Each folding rotor arm of a spraying aircraft locks onto a fixed threaded sleeve in the body; design that sleeve. Take x along the arm, outward from the socket's face. A plastic cradle of 47 mm bore, split level with the axis, holds the sleeve from x = 0 back to −72.2. Plastic pegs, 13.9 mm at their roots, reach in from above and below at x = −25 and −60. Outside, a hand-turned collar with a stub trapezoidal 54 x 4 thread draws the arm's 51 mm end face against the sleeve's end at x = 20. The arm's tongue is 25 mm wide and swings sideways out of the sleeve about a vertical axis at x = −12, 29 mm to one side. Three leads, of 5, 5 and 3 mm, run through the middle. The rotor lifts with up to 260 N at x = 720, outdoors and among chemicals. The need is 12,000 a year.

260 N at 720 mm bends the joint with 187 N m, and the thread is worked at every folding. I therefore turn the sleeve from 6061-T6 tube and anodise it, where a plastic thread on both sides would wear faster.

The bore is 41 mm, which leaves a 3 mm wall in the cradle and 4.9 mm under the thread, and ample room for the leads. The back end stops at x = −72, inside the cradle.

A slot 25.6 mm wide is milled through one side wall from the outer end to x = −24, so the tongue swings with 0.3 mm each side. It lies beside the axis, where vertical bending stresses the wall least. Its inner corners have a 7 mm radius.

Two 14 mm cross holes take the pegs, which stop the sleeve from turning or pulling out. Even if the whole moment reached the first hole, the section there would see about 70 MPa. Chamfers at both ends help the collar start and the sleeve drop in.

The part in CadQuery (millimetres):

```python
"""Lock sleeve."""

import math
import cadquery as cq

SOCKET_RIBS = (-25, -42, -60)
WINDOW_HALF = 12.8
SLEEVE_D, SLEEVE_BORE, SLEEVE_IN, SLEEVE_SLOT, SLEEVE_SLOT_R, SLEEVE_PEG, SLEEVE_PEGS = 47, 41, 72, 24, 7, 14, SOCKET_RIBS[::2]
LOCK_D = 54
LOCK_PITCH = 4
LOCK_LEN = 20
LOCK_ROOTS = (50.8, 54.3)
LOCK_TIP = 1.6
LOCK_FLANK = 15


def tan(degrees):
    return math.tan(math.radians(degrees))


def helix(r, deep, tip, flank, pitch, z, turns=1.0):
    """A right-hand ridge or groove that is 'tip' wide at radius r, and widens by its flanks to radius r + deep."""
    mouth = tip / 2 + abs(deep) * tan(flank)
    path = cq.Workplane(obj=cq.Wire.makeHelix(pitch, pitch * turns, r))
    return (
        cq.Workplane("XZ")
        .polyline([(r, -tip / 2), (r + deep, -mouth), (r + deep, mouth), (r, tip / 2)])
        .close()
        .sweep(path, isFrenet=True)
        .translate((0, 0, z))
    )


r, bore = SLEEVE_D / 2, SLEEVE_BORE / 2
sleeve = (
    cq.Workplane("XY")
    .polyline([
        (-SLEEVE_IN, bore),
        (-SLEEVE_IN, r - 0.5),
        (0.5 - SLEEVE_IN, r),
        (0, r),
        (0, LOCK_D / 2 - 1),
        (1, LOCK_D / 2),
        (LOCK_LEN - 1.5, LOCK_D / 2),
        (LOCK_LEN, LOCK_D / 2 - 1.5),
        (LOCK_LEN, bore),
    ])
    .close()
    .revolve(360, (0, 0, 0), (1, 0, 0))
)

for z in range(-LOCK_PITCH, LOCK_LEN + 2, LOCK_PITCH):
    groove = helix(LOCK_ROOTS[0] / 2, 1.9, LOCK_TIP, LOCK_FLANK, LOCK_PITCH, z)
    # Turn the groove's axis from Z to X, with its start on +Y
    sleeve = sleeve.cut(groove.rotate((0, 0, 0), (1, 1, 1), 120))

window = (
    cq.Workplane("XY")
    .box(60, LOCK_D, 2 * WINDOW_HALF, centered=(True, False, True))
    .edges("|Y")
    .fillet(SLEEVE_SLOT_R)
    .translate((30 - SLEEVE_SLOT, 0, 0))
)
pegs = (
    cq.Workplane("XY", origin=(0, 0, -30))
    .pushPoints([(x, 0) for x in SLEEVE_PEGS])
    .circle(SLEEVE_PEG / 2)
    .extrude(60)
)

result = sleeve.cut(window).cut(pegs)
```
